The rear axle of a tunnel vehicle rocks in two bearing blocks. This part carries the blocks under the chassis. Its datum is the point above the axle's centre.

1. Two frame side plates, 40 mm thick, have their outer faces at 500 mm to each side. Each has a notch 560 mm long over the axle, with a level upper edge that this part meets from below.
2. The bearing blocks are centred 220 mm ahead and 220 mm behind. Each has a flat foot, 100 × 400 mm and 35 mm thick, for four M20 × 60 screws: 50 mm apart lengthwise, 320 mm across.
3. Each block must return to the same place after repair. Its foot has a hole for one 16 mm dowel at its centre.
4. The axle carries 80 kN at rest. It rocks 5° to each side, until a pad on it strikes this part's underside about 425 mm from the middle. All 80 kN may then stand on one wheel, about 1,050 mm from the middle.
5. Wheels and axle come off in the field, in mud.

We build 40 vehicles a year.

Everything bolts up from below, so the part can be one flat plate with threads in it: S355, 556 × 1,000 × 30 mm, flame-cut. It lies in the notches and reaches both outer faces of the frame, where it is welded. At the notches' full 560 mm it would have no room for the scatter of the flame cuts, so it is 4 mm shorter, for a gap of 2 mm at each end.

The thickness comes from bending between the frame sides. As a simple beam over 920 mm, with 80 kN spread over the 400 mm feet, the moment is 80 × (0.230 − 0.050) = 14.4 kN m. At the middle the two dowel holes leave 524 mm of width, so the stress is 14,400,000 / 78,600 = 183 N/mm². That is about half the yield strength, and the welded ends and thick feet relieve it further.

The rocking stops ask for more. With all 80 kN on one wheel, the pad pushes up with 80 × 1,050 / 425 = 197.6 kN, and the screws pull down with 117.6 kN. The far frame side then takes 117.6 / 2 − 197.6 × 35 / 920 = 51.3 kN, which makes 51.3 × 0.300 = 15.4 kN m at the nearest row of screws. Four holes leave 476 mm of width there, so the stress is 15,400,000 / 71,400 = 216 N/mm², about 60% of the yield strength.

The eight M20 holes are tapped through. The screws engage over 25 mm of the 30 mm, so no nuts are needed above. One reamed 16 mm hole per block takes its dowel.

The part in CadQuery (millimetres):

```python
"""Trunnion seat."""

import math
import cadquery as cq

LEAD = 1
DOWEL = 16
FRAME_HALF = 500
AXLE_NOTCH = 280
END_GAP = 2  # to each end of the notches, for the scatter of the flame cuts
SEAT_T = 30
ROCK_X = 220
ROCK_BOLTS = [(x, y) for x in (-25, 25) for y in (-160, 160)]
SIDES = (1, -1)


def holes(body, d, *spots):
    return body.faces(">Z").workplane(origin=(0, 0, 0)).pushPoints(spots).hole(d)


def pin_bore(body, d, *spots):
    """Reamed H7 for a dowel, with a lead-in at both mouths."""
    return (
        holes(body, d, *spots)
        .edges("%CIRCLE")
        .filter(lambda rim: math.isclose(rim.radius(), d / 2))
        .chamfer(LEAD)
    )


seat = cq.Workplane("XY").box(2 * (AXLE_NOTCH - END_GAP), 2 * FRAME_HALF, SEAT_T)
seat = holes(seat, 20, *[(s * ROCK_X + x, y) for s in SIDES for x, y in ROCK_BOLTS])
seat = pin_bore(seat, DOWEL, *[(s * ROCK_X, 0) for s in SIDES])

result = seat
```
